- Front upper cover of a robotic mower, visible from every side. Sun, rain and branches; owners may lift the 16 kg machine by it.
- Datum: the ground under the rear axle. x runs forward, z up.
- It carries on from a rear cover at x = 23, and comes down beside the front to z = 118.
- Its lower edge clears a light guide by 0.3 mm and the wheel arches by 0.5 mm. Seen from the side, the guide's top edge runs from z = 217 at the nose to x = 298, z = 220, then down to x = 217, z = 118. At z = 118 each arch flares from x = 150 at its outer lip to x = 178 inboard; its crest reaches z = 265 over the axle.
- Frame below: two bosses with tops at x = 312, y = ±151, z = 238, screwed from above. Two faces at x = 75, y = ±171, z = 254, screwed from below. All 4.2 mm screws.
- A display must shine through it, unseen when off. Its clear cover measures 133 x 111 mm around x = 140, and rises on the centreline from z = 269 in front to 282 at the rear.
- The hood floats 10 mm each way over the display, and sinks 1 mm as it does.
- A badge, 112 x 1.4 mm, lies flush at x = 360.
- 40,000 a year.

Sun and looks decide the material: ASA keeps its colour outdoors, and a tinted grade lets the LEDs through while hiding them when dark. The shell is one moulding with a 3 mm wall.

Over the display the wall is halved to 1.5 mm. That passes more light, and it makes room. When the hood slides 10 mm back, its slope of about 0.12 lowers it by 1.2 mm, and it sinks 1 mm more. The thinned skin leaves 2.6 mm; a full wall would leave 1.1 mm and strike. The thin field is about 155 x 133 mm, so it still covers the display's edges at the end of the float.

Two long ribs and a cross rib, 6 mm deep, stiffen the roof, and a deeper one backs the seam. All four are 1.7 to 1.9 mm thick where they meet the roof, about 60% of the wall; at 2.3 to 2.5 mm, about 80%, they would show as sink marks on it. The roof climbs toward the rear, and a drafted rib with parallel sides would thicken by 0.8 mm on the way, so the long ribs narrow by as much in plan. The front pair of screws sits in wells from above; the rear pair comes from below, out of sight. Lifted by the hood, the 16 kg put about 40 N on each screw. The badge has a recess 1.4 mm deep.

The part in CadQuery (millimetres):

```python
"""Hood. The nose points to -x here, so the brief's x = 312 is x = -312; the origin is the brief's datum."""

import math
import cadquery as cq

WALL = 3
GAP = 0.5                      # seam between two covers
DRAFT = 1                      # degrees, where nothing else is said
COVE, RIB_COVE = 1.5, 0.8      # inside radii of the mouldings: between two walls; at ribs and thin walls
BIG = (4.2, 3.4, 12, 9, 4.8)
HOOD_PLAN = [(-485, 0, None), (-468, 112, 22), (-292, 217, 42), (-130, 235, 95), (190, 196, 10), (230, 0, None)]
BRIM_Z = 220                   # height at which HOOD_PLAN holds
SIDE_LEAN, NOSE_LEAN = 5, 2
ROOF = [(-500, 221, 106, 217, 0.42), (-440, 233, 123, 228, 0.42), (-380, 245, 139, 238, 0.41), (-320, 256, 152, 247, 0.37),
        (-260, 266, 163, 254, 0.42), (-200, 274, 172, 260, 0.46), (-140, 281, 180, 266, 0.45), (-80, 286, 187, 272, 0.37),
        (-20, 288, 190, 276, 0.28), (40, 284, 186, 273, 0.30), (100, 274, 177, 262, 0.33), (160, 255, 166, 242, 0.34), (220, 228, 160, 214, 0.34)]
CREASE_BLEND, SHOULDER_R = 8, 3.5
SEAM_X = -23                   # between hood and rear cover
WING_FOOT = 118                # lower edge of the hood's wings
GUIDE_TOP = [(-520, 217, 0), (-298, 220, 14), (-217, WING_FOOT, 0)]
BADGE_X, BADGE_D, BADGE_T = -360, 112, 1.4
HOOD_SCREW, HOOD_SEAT = (-312, 151), 238
HOOD_BOSS, HOOD_BOSS_Z = (-75, 171), 254
ARCH_LIP = [(-153, 45), (-150, 124), (-131, 190), (-78, 244), (-2, 263), (74, 247), (131, 195), (150, 126), (153, 45)]
ARCH_FLARE = [(-181, 45), (-177, 130), (-152, 200), (-86, 250), (-2, 265), (82, 246), (149, 201), (176, 132), (180, 45)]
ARCH_Y, ARCH_TOE, ARCH_INNER_Y = 251.5, 2.6, 193
MATRIX_BOARD = (128, 106)
MATRIX_AT = (-140, 0, 256.5)


def tan(degrees):
    return math.tan(math.radians(degrees))


def whole(half):
    """A symmetric outline from its half on +y."""
    return list(half) + [(p[0], -p[1], *p[2:]) for p in half[::-1] if p[1]]


def inset(corners, d):
    """The polygon with each side moved inward by d."""
    p = [cq.Vector(c[0], c[1]) for c in corners]
    turn = math.copysign(1, sum(a.cross(b).z for a, b in zip(p, p[1:] + p[:1])))
    normals = [cq.Vector(0, 0, turn).cross((b - a).normalized()) for a, b in zip(p, p[1:] + p[:1])]
    moved = [q + (n + m) * (d / (1 + n.dot(m))) for q, n, m in zip(p, normals[-1:] + normals, normals)]
    return [(q.x, q.y, *c[2:]) for q, c in zip(moved, corners)]


def blended(corners, at):
    """A closed outline through corners (u, v, blend), each eased by a parabola that starts 'blend' before it."""
    p, n = [at.toWorldCoords((c[0], c[1], 0)) for c in corners], len(corners)
    blend = [c[2] for c in corners]

    def end(i, j):
        return end(j, i) if blend[i] is None else p[i] + (p[j] - p[i]).normalized() * blend[i]

    edges = []
    for i in range(n):
        j = (i + 1) % n
        if blend[i] != 0:
            edges.append(cq.Edge.makeBezier([end(i, (i - 1) % n), p[i], end(i, j)]))
        if None not in (blend[i], blend[j]):
            edges.append(cq.Edge.makeLine(end(i, j), end(j, i)))
    return cq.Wire.assembleEdges(edges)


def stack(*wires):
    return cq.Workplane(obj=cq.Solid.makeLoft(list(wires), True))


def pad(corners, root, tip, draft=DRAFT):
    """A drafted prism that has the outline at height root, and narrows toward height tip."""
    narrow = inset(corners, abs(tip - root) * tan(draft))
    return stack(*[cq.Wire.makePolygon([cq.Vector(x, y, z) for x, y in points], close=True)
                   for points, z in ((corners, root), (narrow, tip))])


def block(x0, x1, y0, y1, z0, z1):
    return cq.Workplane("XY", origin=(x0, y0, z0)).box(x1 - x0, y1 - y0, z1 - z0, centered=False)


def peg(at, d, root, tip, draft=DRAFT):
    """A drafted round boss or core pin at (x, y): d across at height root, narrowing toward height tip."""
    h, way = abs(tip - root), cq.Vector(0, 0, math.copysign(1, tip - root))
    return cq.Workplane(obj=cq.Solid.makeCone(d / 2, d / 2 - h * tan(draft), h, cq.Vector(*at, root), way))


def bore(at, d, z0, z1):
    return cq.Workplane("XY", origin=(*at, z0)).circle(d / 2).extrude(z1 - z0)


def rib(x, reach, root, tip, t=2, draft=0.6):
    """A drafted rib across the hood at x, t thick at height root."""
    return pad([(x - t / 2, -reach), (x + t / 2, -reach), (x + t / 2, reach), (x - t / 2, reach)], root, tip, draft)


def twins(shape):
    """The shape with its mirror image on the other side."""
    return shape.mirror("XZ", union=True)


def boss(at, root, tip, screw=BIG, draft=0.7):
    """A drafted boss for a thread-forming screw."""
    return peg(at, screw[3] + 2 * abs(tip - root) * tan(draft), root, tip, draft)


def pilot(at, mouth, depth, screw=BIG):
    """The pilot hole of that screw with its lead-in, from the height of its mouth up."""
    r = screw[1] / 2
    return (
        cq.Workplane("XZ", origin=(*at, 0))
        .polyline([(0, mouth), (r + 0.4, mouth), (r, mouth + 0.5), (r, mouth + depth), (0, mouth + depth)])
        .close()
        .revolve(360, (0, 0, 0), (0, 1, 0))
    )


def touches(edge, skin):
    """Whether the middle of the edge lies on the skin."""
    return skin.distance(cq.Vertex.makeVertex(*edge.positionAt(0.5).toTuple())) < 0.01


def roof(d=0):
    """All that lies under the roof's surface, d further in."""
    wires = []
    for x, crown, y, z, fall in ROOF:
        eave = z - fall * (270 - y)
        section = [(-270, 90, 0), (270, 90, 0), (270, eave, 0), (y, z, CREASE_BLEND), (0, 2 * crown - z - 1, None), (-y, z, CREASE_BLEND), (-270, eave, 0)]
        wires.append(blended(inset(section, d), cq.Plane.named("YZ", (x, 0, 0))))
    return cq.Workplane(obj=cq.Solid.makeLoft(wires))


def hood_plan(z, d=0):
    """The hood's outline at height z: its walls lean in toward the top."""
    widest = max(y for _, y, _ in HOOD_PLAN)
    half = [(x - (BRIM_Z - z) * tan(NOSE_LEAN) * (x < 0), y * (1 + (BRIM_Z - z) * tan(SIDE_LEAN) / widest), b) for x, y, b in HOOD_PLAN]
    return blended(inset(whole(half), d), cq.Plane.named("XY", (0, 0, z)))


def canopy(shoulder_r, d=0):
    """The outer form of the hood, or with d its inside, with rounded shoulders."""
    flanks = stack(hood_plan(108, d), hood_plan(300, d))
    skin = flanks.val().Shells()[0]
    return (
        flanks.intersect(roof(d))
        .edges()
        .filter(lambda e: e.BoundingBox().zmin > 180 and e.Center().x < 160 and touches(e, skin))
        .fillet(shoulder_r)
    )


def arch_wire(points, y, lean, toe=0, d=0):
    """An arch's line, d further in, in an upright plane that passes y under the axle, leans inward, and toes in toward the rear."""
    def place(x, z):
        return cq.Vector(x, y - z * tan(lean) - x * tan(toe), z)

    spots = [place(x, z) for x, z in inset(points, d)[1:-1]]
    feet = [place(x + d * math.copysign(1, -x), z) for x, z in (points[0], points[-1])]
    ways = [(spots[0] - feet[0]).normalized(), (feet[1] - spots[-1]).normalized()]
    bow = cq.Edge.makeSpline(spots, tangents=[w * 70 for w in ways], parameters=[float(i) for i in range(len(spots))], scale=False)
    return cq.Wire.assembleEdges([
        cq.Edge.makeLine(feet[0], spots[0]), bow, cq.Edge.makeLine(spots[-1], feet[1]), cq.Edge.makeLine(feet[1], feet[0])])


def arch(d=0):
    """The outer form of the wheel arch on +y, or with d its inside."""
    return stack(arch_wire(ARCH_LIP, ARCH_Y - d, DRAFT, ARCH_TOE, d), arch_wire(ARCH_FLARE, ARCH_INNER_Y + d, -DRAFT, 0, d))


def under(line, lift=0, reach=300):
    """All that lies below and ahead of one of the light guide's edges."""
    (x0, z0, _), (x1, z1, blend), (x2, z2, _) = line
    low = x2 + (x2 - x1) * (z2 - 90) / (z1 - z2)
    corners = inset([(x0, 90, 0), (x0, z0, 0), (x1, z1, blend), (low, 90, 0)], -lift)
    face = cq.Face.makeFromWires(blended(corners, cq.Plane.named("XZ", (0, -reach, 0))))
    return cq.Workplane(obj=cq.Solid.extrudeLinear(face, cq.Vector(0, 2 * reach, 0)))


def below(z):
    return block(-600, 300, -300, 300, 0, z)


# The long ribs narrow toward the rear, where the roof is higher, so that they meet it about 1.8 thick all along
long_rib = pad([(-400, 108 - 1.3), (-40, 108 - 0.9), (-40, 108 + 0.9), (-400, 108 + 1.3)], 285, 222, draft=0.5)

# ribs and bosses
inside = (
    twins(long_rib)
    .union(rib(-285, 150, 270, 235, 2.1, 0.5))
    .cut(roof(WALL + 6))
    .union(twins(peg(HOOD_SCREW, 18, 256, HOOD_SEAT)))
    .union(twins(boss(HOOD_BOSS, 280, HOOD_BOSS_Z)))
    .union(rib(SEAM_X - 2.5, 138, 290, 266, 1.9))
    .intersect(roof(WALL - 0.7))
)

hood = (
    canopy(SHOULDER_R)
    .cut(canopy(COVE, WALL))
    .cut(under(GUIDE_TOP, 0.3))
    .cut(below(WING_FOOT))
    .cut(block(SEAM_X - GAP / 2, 300, -300, 300, 0, 320))
    .cut(twins(arch(-GAP)))
    .union(inside)
)

# roots of the long ribs
ceiling = roof(WALL).val().Shells()[0]
hood = (
    hood.edges(cq.selectors.BoxSelector((-200, -115, 230), (SEAM_X - 1, 115, 300)))
    .filter(lambda e: e.Length() > 240 and touches(e, ceiling))
    .fillet(RIB_COVE)
)

hood = hood.cut(bore((BADGE_X, 0), BADGE_D + 1.2, 220, 280).cut(roof(BADGE_T)))
# tick ahead of the badge
hood = hood.cut(block(BADGE_X - BADGE_D / 2 - 22, BADGE_X - BADGE_D / 2 + 2, -0.9, 0.9, 220, 260).cut(roof(0.8)))

# half the wall over the display, which shines through
long, wide = (size + 28 for size in MATRIX_BOARD)
window = (
    cq.Workplane("XY", origin=(MATRIX_AT[0], 0, 266))
    .sketch().rect(long, wide).vertices().fillet(10).finalize()
    .extrude(290 - 266, taper=3)
)
hood = hood.cut(window.intersect(roof(WALL / 2)))

hood = (
    hood.cut(twins(peg(HOOD_SCREW, 13, 256, HOOD_SEAT + WALL, 3)))
    .cut(twins(bore(HOOD_SCREW, BIG[4], HOOD_SEAT - 1, HOOD_SEAT + 5)))
    .cut(twins(pilot(HOOD_BOSS, HOOD_BOSS_Z, 17.5)))
)

result = hood
```
